- One side of the housing round a screwdriving head that runs along a bridge.
- Datum: the bridge's top face at its middle; y negative toward the head's front, z up.
- A folded strip forms the housing's front at y −228, its top at z 160 and its back at y −10, with outside bends of radius 10. The cheek is joined to it; the front reaches down to z −212.
- The head's mounting plate has M4 threads in its edge at y −146, z −132, −12 and 108.
- The bridge's front cover is at y −133. On top of the bridge lies a cable chain, 33 high, which the housing passes over.
- That chain's moving end hangs on a bracket with M4 screws at y −37 and −21, z 135, and pulls with about 15 N.
- Inside, a motor lies along y from −141 to −23, at z 72, and gets warm.
- 120 a year.

This sheet has to straddle the bridge, so it is an upside-down L. The deep front leg ends at y −136, 3 clear of the bridge's cover. The rear part ends at z 35, 2 above the chain lying there. The inner corner has a 5 mm radius, and the top corners follow the strip's 10.

It is flat 1.5 mm steel, laser-cut, brushed on its edges and welded to the strip along the seams; paint comes after the weld. Three 4.5 holes meet the mounting plate, so the housing's screws are reached from the side.

The chain's bracket is screwed to two clinch nuts, 16 apart, because the inside cannot be reached once the housing is on. For 15 N the bare sheet is enough there. Six slots, 26 × 4, at z 68 to 143 lie beside and above the motor and let its heat out.

The part in build123d (millimetres):

```python
"""Front chain cheek. Here z counts from the bench, 777 below the bridge's top face; y is as in the brief, and x = 0 is the cheek's inner face."""

from build123d import *

def grid(us, vs):
    return [(u, v) for u in us for v in vs]


def both(size, middle=0):
    return (middle - size, middle + size)


CLEAR = {3: 3.4, 4: 4.5, 5: 5.5, 6: 6.6, 8: 9, 10: 11, 12: 12.5}
CLINCH = {4: (5.4, 7.9), 5: (6.4, 8.7)}
SHEET = 1.5
ROUND_R = 10
EDGE_BREAK = 0.3  # on cut edges that a hand meets: brushed onto covers that are too large to tumble
BED_T = 10
BLOCK_H = 24
SADDLE_T = 10
RISER_H = 22
CARRY_Z = BLOCK_H + SADDLE_T + RISER_H
COLUMN_D = 150
X_BED_Y = -COLUMN_D / 2 - BED_T
HEAD_FACE = -228
HEAD_BACK = -10
HEAD_CHEEK = -136
HEAD_FOOT = 565
HEAD_PLATE_Y = X_BED_Y - CARRY_Z - BED_T
FRONT_HEAD = dict(top=937, chin=812, filter=920)
HEAD_SCREW_Z = (645, 765, 885)
HEAD_VENTS, HEAD_VENT_Y = range(845, 921, 15), -62
FILTER_Y = -200
X_CHAIN_Y = -25
PERCH_SCREWS = grid(both(8, X_CHAIN_Y - 4), [912])
TURNS = {"+X": (0, 90, 0), "-X": (0, -90, 0), "+Y": (-90, 0, 0), "-Y": (90, 0, 0), "+Z": (0, 0, 0), "-Z": (180, 0, 0)}
HANGING = (Align.CENTER, Align.CENTER, Align.MAX)
CUT = Mode.SUBTRACT


def on(face, level, points=((0, 0),)):
    """Places on a face at that level, their z pointing out of it; points are the two other coordinates."""
    k = "XYZ".index(face[1])
    return [Location((*p[:k], level, *p[k:]), TURNS[face]) for p in points]


def bore(places, d, depth):
    with Locations(places):
        Cylinder(d / 2, depth, align=HANGING, mode=CUT)


def slots(plane, length, width, points, turn=0):
    with BuildSketch(plane) as sketch:
        with Locations(*points):
            SlotOverall(length, width, rotation=turn)
    return sketch.sketch


def outline(plane, corners):
    """A polygon; a third number rounds that corner."""
    with BuildSketch(plane) as sketch:
        Polygon(*(c[:2] for c in corners), align=None)
        for u, v, radius in (c for c in corners if len(c) == 3):
            fillet(sketch.vertices().sort_by_distance((u, v, 0))[0], radius)
    return sketch.sketch


def break_edges(sheet, size, t=SHEET):
    """Chamfers the cut edges of both faces, but for round holes. A size of 0 leaves the sheet as the laser cuts it."""

    def across(edge):
        return abs(edge.length - t) < 0.001

    def is_cut(face):
        return any(map(across, face.edges())) and face.area < t * face.outer_wire().length

    if size:
        chamfer(sheet.faces().filter_by(is_cut).edges().filter_by(lambda edge: not across(edge) and not edge.is_closed), size)


edge_break = EDGE_BREAK
head = FRONT_HEAD
chain_side = True
edge_break = edge_break

top, chin = head["top"], head["chin"]
with BuildPart() as cheek:
    extrude(outline(Plane.YZ, [(HEAD_FACE, HEAD_FOOT), (HEAD_CHEEK, HEAD_FOOT, 3), (HEAD_CHEEK, chin, 5), (HEAD_BACK, chin), (HEAD_BACK, top, ROUND_R), (HEAD_FACE, top, ROUND_R)]), SHEET)
    bore(on("+X", SHEET, grid([HEAD_PLATE_Y + BED_T / 2], HEAD_SCREW_Z)), CLEAR[4], SHEET)
    extrude(slots(Plane.YZ, 26, 4, grid([HEAD_VENT_Y], [z + top - FRONT_HEAD["top"] for z in HEAD_VENTS])), SHEET, mode=CUT)
    break_edges(cheek, edge_break)
    if chain_side:
        bore(on("+X", SHEET, PERCH_SCREWS), CLINCH[4][0], SHEET)
    else:
        bore(on("+X", SHEET, [(FILTER_Y, head["filter"])]), CLINCH[5][0], SHEET)

result = cheek.part
```
